For the near flank of the tower under a cart-mounted welding arm, with three storage niches behind it:
- Datum: x rearward from its front edge, z from the deck it stands on.
- A pillar meets the front edge, x = 0, over the full height of 782 mm.
- The tower's rear outer face is at x = 327. The rear wall starts 40 mm inward from the flank's outer face.
- Shelves touch the inner face, with their tops at z = 35, 245 and 395.
- Inserts 267 mm wide slide in from outside on the two upper shelves, from x = 1 to 268.
- The niches need clear heights of at least 130, 110 and 300 mm, from the bottom up.
- The arm loads the tower's top with up to 600 N·m, when a brake stops it; the tower is 365 mm deep.
- 60 a year, indoors.

This is a 3 mm S235 sheet, cut by laser and bent once. The bend makes a 40 mm return that closes the rear corner and meets the rear wall edge to edge.

The inserts need 267 mm and start 1 mm behind the pillar, so the openings run from the front edge to x = 269. They reach from z = 35 to 180, 245 to 365 and 395 to 719, each with its lower edge level with a shelf's top, so that things slide out without a lip. The pillar closes their open front ends.

What remains is a comb: four cross strips, the narrowest 30 mm high, on a rear column 58 mm wide. With its return the column is an angle of about 285 mm². If it alone took the arm's moment at that end, the force would be 600 N·m / 0.365 m = 1.6 kN, or 5.8 MPa. Three 7 mm holes lie in the top and bottom strips.

The model, in CadQuery:

```python
"""Tower side, drawn in the cart's frame: its front edge is at x = 528, its outer face at y = -380, and the deck at z = 215."""

import cadquery as cq

TOWER_TOP = 997
SHEET = 3
DECK_Z = 215
TOWER_REAR = 855
TOWER_NEAR = -380
TOWER_RETURN = 40
NICHE_X, NICHES = (528, 797), ((250, 395), (460, 580), (610, 934))

NICHE_MID = sum(NICHE_X) / 2
MID_Z = (DECK_Z + TOWER_TOP) / 2

back = TOWER_NEAR + TOWER_RETURN

# Sheet bent with an inside radius of its own thickness
side = (
    cq.Workplane("XY", origin=(0, 0, DECK_Z))
    .polyline([
        (NICHE_X[0], TOWER_NEAR),
        (TOWER_REAR, TOWER_NEAR),
        (TOWER_REAR, back),
        (TOWER_REAR - SHEET, back),
        (TOWER_REAR - SHEET, TOWER_NEAR + SHEET),
        (NICHE_X[0], TOWER_NEAR + SHEET),
    ])
    .close()
    .extrude(TOWER_TOP - DECK_Z)
    .edges(cq.selectors.NearestToPointSelector((TOWER_REAR - SHEET, TOWER_NEAR + SHEET, MID_Z)))
    .fillet(SHEET)
    .edges(cq.selectors.NearestToPointSelector((TOWER_REAR, TOWER_NEAR, MID_Z)))
    .fillet(2 * SHEET)
)

outer_face = cq.Workplane("XZ", origin=(0, TOWER_NEAR, 0))

for low, high in NICHES:
    side = side.cut(
        outer_face.center(NICHE_MID, (low + high) / 2)
        .rect(NICHE_X[1] - NICHE_X[0], high - low)
        .extrude(-SHEET)
    )

# Round holes through the wall
side = side.cut(
    outer_face.pushPoints([(NICHE_MID, 961), (NICHE_MID, 238), (NICHE_X[0] + 12, 238)])
    .circle(7 / 2)
    .extrude(-SHEET)
)

result = side
```
